On a crop sprayer, liquid falls onto a spinning disc and is flung out between 12 vanes. We need a ring that closes the vanes from above, so that liquid cannot climb over them, and turns with the disc.

Datum: the disc's upper face, on its axis. The vanes start at radius 16 mm and are 8.5 mm high as far as radius 23; from there their tops slope down to 2.4 mm high at radius 31.5, where they end. The disc's rim is at radius 34. A fixed motor housing hangs above, with its underside at 12 mm. The liquid comes down as a 4 mm stream at radius 11.5 mm.

The disc is glass-filled nylon and runs at up to 10,000 rpm. Pesticides and abrasive powders pass through. 2,000 a year.

I use the disc's own material, so that the ring can be welded to the vane tops without screws to unbalance it. A mould gives the same round, even piece each time.

The underside follows the vanes: flat to radius 23, then sloping down to 2 mm above the disc at radius 32. Liquid leaves through that 2 mm slot, and the last 2 mm of the disc stay open as the edge that throws the droplets.

The opening has a radius of 15 mm. The stream's outer side is at 13.5 mm, so it passes with 1.5 mm to spare.

The wall is about 1.7 mm throughout. Its top lies 10.2 mm above the disc and clears the housing by 1.8 mm. Spinning hardly loads it: at 33.5 m/s the hoop stress is density times speed squared, about 1.5 MPa.

The model, in build123d:

```python
"""Disc cover. z runs up the disc's axis; the disc's upper face lies at DISC_Z, not at 0, and the motor housing's underside at CAN_END."""

from functools import cache
from build123d import *

CAN_END = -338
DISC_D = 68
DISC_Z = -350


def outline(points, radius=0):
    """A polygon; a point's third number, or radius, rounds that corner."""
    area = sum(a[0] * b[1] - b[0] * a[1] for a, b in zip(points, points[1:] + points[:1]))
    with BuildSketch() as sketch:
        Polygon(*[p[:2] for p in (points if area > 0 else points[::-1])], align=None)
        for p in points:
            if r := p[2] if len(p) > 2 else radius:
                fillet(sketch.vertices().sort_by_distance((*p[:2], 0))[0], r)
    return sketch.sketch


DISC_EYE = 15
DISC_CONE = [(DISC_EYE, CAN_END - 3.5), (23, CAN_END - 3.5), (DISC_D / 2 - 2, DISC_Z + 2)]  # the underside of the disc's cover


@cache
def make_disc_cover():
    with BuildPart() as cover:
        revolve(Plane.XZ * outline(DISC_CONE + [(DISC_CONE[2][0], DISC_CONE[2][1] + 2.2), (DISC_CONE[1][0] + 0.6, CAN_END - 1.8), (DISC_EYE, CAN_END - 1.8)]), Axis.Z)
    return cover.part


result = make_disc_cover()
```
